- Where a 40 mm tube leaves the electronics bay of a farm drone, rain blows in round it and water runs along it. This part stops both.
- Datum: the tube's axis, at the outer face of the clamp that holds the tube. The clamp is 56 mm wide and reaches 23 mm above the axis.
- Above: a flat shelf, 60 mm wide, its underside 23 mm up.
- Below: a soft foam strip, its free surface 19 mm down; the tube rests on it.
- Each side: a cover's rib, its edge 38 mm from the axis, standing 1 to 2.5 mm in front of the clamp face. The cover is lowered over the finished bay and lifted for service.
- Free depth in front of the clamp: 20 mm.
- No load beyond wind and splash.
- Needed: 60 a year.

Clamp, tube, shelf and ribs are hard and never quite in place, so the part should give way: self-adhesive foam, laser-cut from sheet and stuck to the clamp's face.

It is 77 mm wide between ribs 76 mm apart, so each rib presses in by 0.5 mm and still slides past when the cover is lifted. At 5 mm thick it covers the full depth of the ribs. The bore is 38 mm on a 40 mm tube, a squeeze of 1 mm all round. The lower edge lies 19.55 mm down and presses about half a millimetre into the foam strip. The upper edge is level with the shelf's underside. The shelf is narrower than the foam, so 8.5 mm at each end of this edge has nothing above it, and spray thrown that high can still get over.

A closed ring would leave only 0.55 mm of foam under the tube, which would tear. I open it there with a gap 10 mm wide, because the tube already sits on the foam strip at that place. But it sits on the strip over only the middle 12 mm, so a gap of 16 mm would leave a wedge about 2 mm wide and 0.7 mm high open on each side, just where water runs along the tube. At 10 mm the foam fills both wedges and reaches about 1 mm further in, where tube and strip pinch it. That leaves 1.2 mm of foam at the gap's edges.

CAD program (CadQuery, mm):

```python
"""Spine seal. Self-adhesive foam on the clamp's outer face, drawn as cut. It sheds what blows in round the tube (the spine) or runs along it."""

import cadquery as cq

TUBE_D = 40
CLAMP_H = 23
UPPER_T = 3
SPINE_UP = 2 * CLAMP_H + UPPER_T
SKIN = 1.5  # thickness of the deck, on which the foam strip lies
DECK_TOP = CLAMP_H + UPPER_T + SKIN
DAM_T = 2.4
DAM_SEAT = SPINE_UP - TUBE_D / 2 - DECK_TOP
SEAL_W = 77
SEAL_T = 5

bottom = DECK_TOP + (DAM_SEAT + DAM_T) / 2 - SPINE_UP

seal = (
    cq.Workplane("XY", origin=(0, bottom, 0))
    .box(SEAL_W, CLAMP_H - bottom, SEAL_T, centered=(True, False, False))
    .edges("|Z")
    .fillet(1)
)
tube = cq.Workplane("XY").circle(TUBE_D / 2 - 1).extrude(SEAL_T)
gap = (
    cq.Workplane("XY")
    .center(0, -TUBE_D / 2)
    .rect(10, TUBE_D)  # narrower than the tube's contact with the foam strip
    .extrude(SEAL_T)
)

result = seal.cut(tube).cut(gap)
```
